The back of a barber chair stands on a steel arm, 100 mm wide and 10 mm thick, whose flat foot is screwed up against a tapped plate. A part is wanted under the foot, to spread the pull of the screws.

- Datum: the foot's front edge; distances run rearward, and sideways from the centre line.
- Four M8 x 25 button-head screws, with 14 mm heads, at 10 and 34 mm, 17 mm to either side. They pass through 9 mm holes in the arm.
- The tapped plate above is 8 mm thick and 100 mm wide, and runs from 1 mm ahead of the datum to 45 mm behind it.
- The arm starts to bend upward at 87 mm.
- A crank passes 2 mm ahead of the datum.
- The reclined sitter puts 260 N m on the joint, which pulls each rear screw with about 3.5 kN.

400 a year; wiped now and then.

Four separate heads would each press on a narrow ring round a 9 mm hole. One plate under them all spreads the pull: through 6 mm of steel, the pressure of each head widens from 14 mm to about 21 mm across, which gives it about three times the area on the arm.

The screws settle the thickness. Of their 25 mm, 10 go through the arm and 8 should fill the tapped plate, which leaves 7. A 6 mm plate uses all the thread, with 1 mm of screw showing above.

I give it the same outline as the tapped plate, 46 x 100 mm with 3 mm corners, so that the arm is gripped between two equal faces. It ends well before the arm's bend, and in front it stays 1 mm short of the crank. The holes are 9 mm, like the arm's, so the screws find their threads easily.

It is laser-cut from S355 and powder coated. No bend, thread or weld is needed.

The model, in FreeCAD:

```python
"""Arm clamp. The datum, the foot's front edge, is at x = -23, and rearward is -x; the top face, at z = 6, meets the foot."""

import FreeCAD as App
import Part
from FreeCAD import Vector

SIDES = (-1, 1)
SPINE_W = 100
WEB_FRONT = -22
WEB_REAR = -68
CLAMP_T = 6
ARM_BOLTS = [(x, s * 17) for x in (-33, -57) for s in SIDES]

plate = Part.makeBox(WEB_FRONT - WEB_REAR, SPINE_W, CLAMP_T, Vector(WEB_REAR, -SPINE_W / 2, 0))
corners = [e for e in plate.Edges if abs(e.tangentAt(e.FirstParameter).z) > 0.99]
plate = plate.makeFillet(3, corners)

holes = [Part.makeCylinder(9 / 2, CLAMP_T, Vector(x, y, 0)) for x, y in ARM_BOLTS]
result = plate.cut(holes)
Part.show(result)
```
